Each of two small dry hulls on an underwater vehicle needs a carrier for its battery and protection board, two a year. Take x from the hull's middle and y, z from its axis. The bore is 82.6 mm; the end cap's inner face is at x = -117 mm and has a leak probe 3 mm thick at its foot. Four 5.5 mm hexagon rods run from the cap to x = 108, at (±32, 11) and (±30, -16), with M3 threads in their ends. The 0.49 kg pack, 150 x 44 x 34 mm, lies from x = -42 to 108 with its underside at z = -7, and its leads leave toward the cap above z = 6. The board, 62 x 42 mm with holes 54 x 34 mm apart, is centred at x = -82. Expect 3 g when the vehicle is set down.

The carrier is a floor with two walls, printed in PETG on that floor, which also insulates the pack and the board.

The walls are parts of an 81 mm disc, so they guide the assembly in the bore with 0.8 mm to spare all round. They stand 150.3 mm apart and stop the pack from sliding; at 3 g it pushes with only 0.49 x 9.81 x 3 = 14 N. The far wall is screwed to the four rod ends. The near one has 7.4 mm holes that let the rods pass, and an 18 mm slot, open at the top, for the leads.

The floor is 3 mm thick and ends 4 mm from the cap, 1 mm clear of the leak probe. Two beds, 20 mm long, lift the pack to its height, and each has a 7 x 3 mm tunnel for a cable tie. Four 3.5 mm bosses hold the board with thread-forming screws.

The model, in CadQuery:

```python
"""Battery tray."""

import math
import cadquery as cq

CLEAR = {3: 3.4, 4: 4.5, 5: 5.5}
PILOT = 2.3  # for 2.9 mm thread-forming screws
INNER, PANEL_T = 145, 6  # from the hull's middle to the side panel of the vehicle's frame, and that panel's thickness
OUTER = INNER + PANEL_T
CAP_LIP = 12
LEAK_PROBE = (12, 6, 3)
BATTERY_SPIGOT = 22
BATTERY_ROOM = OUTER - CAP_LIP - BATTERY_SPIGOT
STAYS = [(-32, 11), (32, 11), (-30, -16), (30, -16)]
PACK, PACK_X, PACK_Z = (150, 44, 34), 33, -7  # its middle along the hull, and its underside
PACK_ENDS = (PACK_X - PACK[0] / 2, PACK_X + PACK[0] / 2)
TRAY_D, TRAY_BOTTOM, TRAY_FLOOR, TRAY_W, TRAY_WALL, TRAY_BOSS = 81, -33, 3, 44, 4, 3.5
PACK_TIES = (-10, 76)
BATTERY_BOARD = {"holes": (54, 34), "at": (-82, 0)}


def block(low, high):
    return cq.Workplane("XY", origin=low).box(*(b - a for a, b in zip(low, high)), centered=False)


def wall(x):
    half = math.sqrt((TRAY_D / 2) ** 2 - TRAY_BOTTOM**2)
    return (
        cq.Workplane("YZ", origin=(x, 0, 0))
        .moveTo(-half, TRAY_BOTTOM)
        .threePointArc((0, TRAY_D / 2), (half, TRAY_BOTTOM))
        .close()
        .extrude(TRAY_WALL)
    )


def stay_holes(x, d, length):
    return cq.Workplane("YZ", origin=(x, 0, 0)).pushPoints(STAYS).circle(d / 2).extrude(length)


def board_posts(z, d, length):
    return (
        cq.Workplane("XY", origin=(*BATTERY_BOARD["at"], z))
        .rarray(*BATTERY_BOARD["holes"], 2, 2)
        .circle(d / 2)
        .extrude(length)
    )


PACK_LEAD = (0, 12)  # y and z of the way through the tray's wall

floor = TRAY_BOTTOM + TRAY_FLOOR
tray = (
    block((LEAK_PROBE[2] + 1 - BATTERY_ROOM, -TRAY_W / 2, TRAY_BOTTOM), (PACK_ENDS[1], TRAY_W / 2, floor))
    .union(wall(PACK_ENDS[0] - TRAY_WALL - 0.3))
    .union(wall(PACK_ENDS[1]))
)
for x in PACK_TIES:
    tray = tray.union(block((x - 10, -TRAY_W / 2, floor), (x + 10, TRAY_W / 2, PACK_Z)))
    tray = tray.cut(block((x - 3.5, -TRAY_W / 2, PACK_Z - 8), (x + 3.5, TRAY_W / 2, PACK_Z - 5)))
tray = (
    tray.union(board_posts(floor, 7, TRAY_BOSS))
    .cut(board_posts(TRAY_BOTTOM, PILOT, TRAY_BOSS + TRAY_FLOOR))
    .cut(stay_holes(PACK_ENDS[0] - TRAY_WALL - 1, 7.4, TRAY_WALL + 1))
    .cut(stay_holes(PACK_ENDS[1], CLEAR[3], TRAY_WALL))
    .cut(block((PACK_ENDS[0] - TRAY_WALL - 1, -9, PACK_LEAD[1] - 6), (PACK_ENDS[0], 9, TRAY_D)))
)

result = tray
```
